Design the arm that carries one motor of a quadcopter; 8,000 a year are needed, for all four corners, which are mirror images in pairs. With the motor's axis as origin and the body along +x (mm), the motor's foot has four M3 screws at (±6.7, ±6.7), and an end screw with a 5.7 mm head turns at its centre, almost level with the foot's face. The body grips the arm between two flat plates from about x = 110, with M3 screws at (116.4, 6.3) and (123.0, -1.4). The aircraft's centre is at (146.5, 16.4); lines through it at -34.5 and 55.5 degrees divide this arm's quarter from its neighbours. Other screw heads, 5.7 across, stand at (127.0, 14.9) or (123.6, 10.0), depending on the corner. The motor lifts with 25 N, three 2.3 mm wires run along the top, and landings knock the arm sideways.

Stiffness decides this part. A 10 x 5 mm shank loaded by 25 N at 110 mm sees 66 MPa and bends 1.5 mm in 7075 aluminium. A phenolic laminate of the same size would bend about seven times as far. The 10 mm width also carries the three wires side by side.

I mill the outline from 5 mm plate, then tumble and black-anodise it. Nothing is countersunk or stepped, so the arm works either way up and one shape fits all four corners.

The two body screws are only 10 mm apart and would let a sideways knock swing the arm within their holes. The root therefore continues as a tongue to the aircraft's centre and stops 0.05 mm short of both dividing lines, where it butts against its neighbours. Its edge is cut back round both possible screw heads.

The motor end widens round the four 3.2 mm holes. A 7 mm hole in the middle clears the turning screw head.

The model, in FreeCAD:

```python
"""Arm."""

import math

import FreeCAD as App
import Part
from FreeCAD import Vector

MOTOR_X, MOTOR_Y = 111.5, 96.5
ARM_ANGLE = 34.5  # from the cross axis
CORNERS = [(-1, -1), (1, -1), (1, 1), (-1, 1)]  # signs of x and y at the four motor holes
ARM_T, ARM_W = 5, 10
M3_CLEAR = 3.2
REAR_POST = (9.3, 28)
OUTER_BOLT = (19.1, 25.4)
INNER_BOLT = REAR_POST  # the rear arms share this screw with a standoff
ARM_SHANK = [(112, -6.3, 20), (102, -ARM_W / 2, 20), (15, -ARM_W / 2, 6), (8.6, -10.4, 3.5), (0, -9.6, 6), (-10.3, -10.3, 3.6), (-10.3, 11, 4),
             (0, 10.4, 6), (8, 13.2, 1.5), (18.5, ARM_W / 2, 6), (107, ARM_W / 2, 10)]
ROOT_PLAY = 0.05
ARM_ROOT = [(23.4, 23, 3), (18.6, 20.9, 2), (13.6, 22.6, 2.5), (5, 16, 6), (4, ROOT_PLAY, 0.5), (ROOT_PLAY, ROOT_PLAY, 0.5), (ROOT_PLAY, 27.6, 1)]
ARM_SHAFT_HOLE = 7
MOTOR_PCD = 19  # four M3, the standard foot of 28 mm motors


def outline(corners):
    """A closed face through (x, y, corner radius)."""
    points, edges, ends = [Vector(x, y, 0) for x, y, _ in corners], [], []
    for before, here, after, (*_, radius) in zip(points[-1:] + points, points, points[1:] + points[:1], corners):
        back, on = (before - here).normalize(), (after - here).normalize()
        half = back.getAngle(on) / 2
        reach = radius / math.tan(half)
        middle = here + (back + on).normalize() * (radius / math.sin(half) - radius)
        ends.append((here + back * reach, middle, here + on * reach))
    for (start, middle, end), following in zip(ends, ends[1:] + ends[:1]):
        edges.append(Part.Arc(start, middle, end).toShape())
        edges.append(Part.LineSegment(end, following[0]).toShape())
    return Part.Face(Part.Wire(edges))


def on_arm(x, y):
    """Where a point of the rear left quarter lies in an arm's coordinates."""
    c, s = math.cos(math.radians(ARM_ANGLE)), math.sin(math.radians(ARM_ANGLE))
    return (MOTOR_X - x) * c + (MOTOR_Y - y) * s, (x - MOTOR_X) * s + (MOTOR_Y - y) * c


MOTOR_HOLES = [(i * MOTOR_PCD / 8 ** 0.5, j * MOTOR_PCD / 8 ** 0.5) for i, j in CORNERS]


def plate(thickness, shape, holes):
    """A routed plate; holes are {diameter: places}."""
    part = shape.extrude(Vector(0, 0, thickness))
    for diameter, places in holes.items():
        for x, y in places:
            part = part.cut(Part.makeCylinder(diameter / 2, thickness + 2, Vector(x, y, -1)))
    return part


ARM_HOLES = {M3_CLEAR: MOTOR_HOLES + [on_arm(*OUTER_BOLT), on_arm(*INNER_BOLT)], ARM_SHAFT_HOLE: [(0, 0)]}

root = [(*on_arm(x, y), radius) for x, y, radius in ARM_ROOT]

result = plate(ARM_T, outline(ARM_SHANK + root), ARM_HOLES)
Part.show(result)
```
